- One bracket for the two front sensors of a slow indoor robot: a lidar that looks out through a slot, and a depth camera that looks forward through a window below it.
- Datum: the chassis plate's top face, under the lidar's axis; y forward, z up.
- Lidar: 250 g, base 60 × 60 at z 54, M3 threads at (±22, ±22) from below.
- Camera: 60 g, 74 × 25, its back at y 34, centre at z 28. M3 threads at x ±24, and a plug 12 × 9 in the middle of its back.
- Chassis: M4 threads at (±52, ±20).
- Air inlets begin at x ±64 and must stay open.
- Make 300 a year.

Both sensors need a fixed place from the same plate, so one folded piece sets both. It is 2 mm 5052, laser cut, with every bend a right angle.

A top hat carries the lidar: its crown is 60 deep with its upper face at z 54, and its feet end at x ±62, which leaves the air inlets open. The crown has 3.4 mm holes, as the lidar's screws come from below.

From the crown's front edge a flange 64 wide turns down to z 14, with its outer face at y 34. The camera screws on there. A rounded opening of 16 × 13 lets its plug through to the back, so the lead runs under the hat and stays clear of the window.

The load is only some 3 N, so the sheet is chosen for stiffness and easy folding. Aluminium needs no coat here.

The model, in FreeCAD:

```python
"""Lidar bracket."""

import math

import FreeCAD as App
import Part
from FreeCAD import Vector

CLEAR = {3: 3.4, 4: 4.5, 5: 5.5, 6: 6.6, 8: 9, 12: 13}  # clearance holes, ISO 273


def grid(x, y):
    """Four places at plus and minus x and y."""
    return [(i * x, j * y) for i in (1, -1) for j in (1, -1)]


def pair(x, *ys):
    """Places on the right and on the left."""
    return [(i * x, y) for y in ys for i in (1, -1)]


WINDOW_Z = 134
PLATE = 4
CHASSIS_Z = 102
FLOOR_Z = CHASSIS_Z + PLATE
BRACKET_T, BRACKET_Z, BRACKET_HALF, BRACKET_END, BRACKET_DEPTH = 2, 160, 40, 62, 30
BRACKET_SCREWS, LIDAR_SCREWS, SENSOR_SCREWS = grid(52, 20), grid(22, 22), pair(24, 0)
SENSOR_Y = BRACKET_DEPTH + 2 * BRACKET_T  # face of the bracket's front flange, from the lidar's axis


def rounds(d, z0, z1, at):
    """Upright cylinders."""
    return [Part.makeCylinder(d / 2, z1 - z0, Vector(x, y, z0)) for x, y in at]


def rounded_face(points, radii):
    """Face of a closed polygon with a radius for each corner, 0 for a sharp one."""
    corners = []
    for k, (p, r) in enumerate(zip(points, radii)):
        if not r:
            corners.append((p, None, p))
            continue
        u = (points[k - 1] - p).normalize()
        v = (points[(k + 1) % len(points)] - p).normalize()
        a = u.getAngle(v) / 2
        middle = p + (u + v).normalize() * (r / math.sin(a) - r)
        corners.append((p + u * (r / math.tan(a)), middle, p + v * (r / math.tan(a))))
    edges = []
    for k, (start, middle, end) in enumerate(corners):
        edges.append(Part.LineSegment(corners[k - 1][2], start).toShape())
        if middle is not None:
            edges.append(Part.Arc(start, middle, end).toShape())
    return Part.Face(Part.Wire(edges))


def fold(line, t, along, span):
    """Folded sheet: one face follows the line and the metal lies to its left. The inside radius is the thickness."""
    face = [Vector(x, y, 0) for x, y in line]
    ways = [(b - a).normalize() for a, b in zip(face, face[1:])]
    lefts = [Vector(-w.y, w.x, 0) for w in ways]
    back = [p + (a + b) * (t / (1 + a.dot(b))) for p, a, b in zip(face, [lefts[0], *lefts], [*lefts, lefts[-1]])]
    face_radii, back_radii = [0], [0]
    for a, b in zip(ways, ways[1:]):
        left_turn = a.cross(b).z > 0
        face_radii.append(2 * t if left_turn else t)
        back_radii.append(t if left_turn else 2 * t)
    face_radii.append(0)
    back_radii.append(0)
    outline = face + back[::-1]
    if along == "x":
        points, way = [Vector(-span, p.x, p.y) for p in outline], Vector(2 * span, 0, 0)
    else:
        points, way = [Vector(p.x, -span, p.y) for p in outline], Vector(0, 2 * span, 0)
    return rounded_face(points, face_radii + back_radii[::-1]).extrude(way)


def hat(half, end, z0, z1):
    """The underside of a top-hat section: feet at z0 out to end, crown at z1."""
    return [(-end, z0), (-half, z0), (-half, z1), (half, z1), (half, z0), (end, z0)]


top, half = BRACKET_Z - FLOOR_Z - BRACKET_T, BRACKET_HALF - 8
bracket = fold(hat(BRACKET_HALF, BRACKET_END, 0, top), BRACKET_T, "y", BRACKET_DEPTH)
flange = fold(
    [(0, top), (SENSOR_Y - BRACKET_T, top), (SENSOR_Y - BRACKET_T, WINDOW_Z - FLOOR_Z - 14)], BRACKET_T, "x", half
)
bracket = bracket.fuse(flange).removeSplitter()

holes = rounds(CLEAR[4], 0, BRACKET_T, BRACKET_SCREWS)
holes += rounds(CLEAR[3], top, top + BRACKET_T, LIDAR_SCREWS)

sensor = Vector(0, SENSOR_Y - BRACKET_T, WINDOW_Z - FLOOR_Z)
window = [sensor + Vector(x, 0, z) for x, z in [(-8, -6.5), (8, -6.5), (8, 6.5), (-8, 6.5)]]
holes.append(rounded_face(window, [1] * 4).extrude(Vector(0, BRACKET_T, 0)))
for x, z in SENSOR_SCREWS:
    holes.append(Part.makeCylinder(CLEAR[3] / 2, BRACKET_T, sensor + Vector(x, 0, z), Vector(0, 1, 0)))

result = bracket.cut(holes).removeSplitter()
Part.show(result)
```
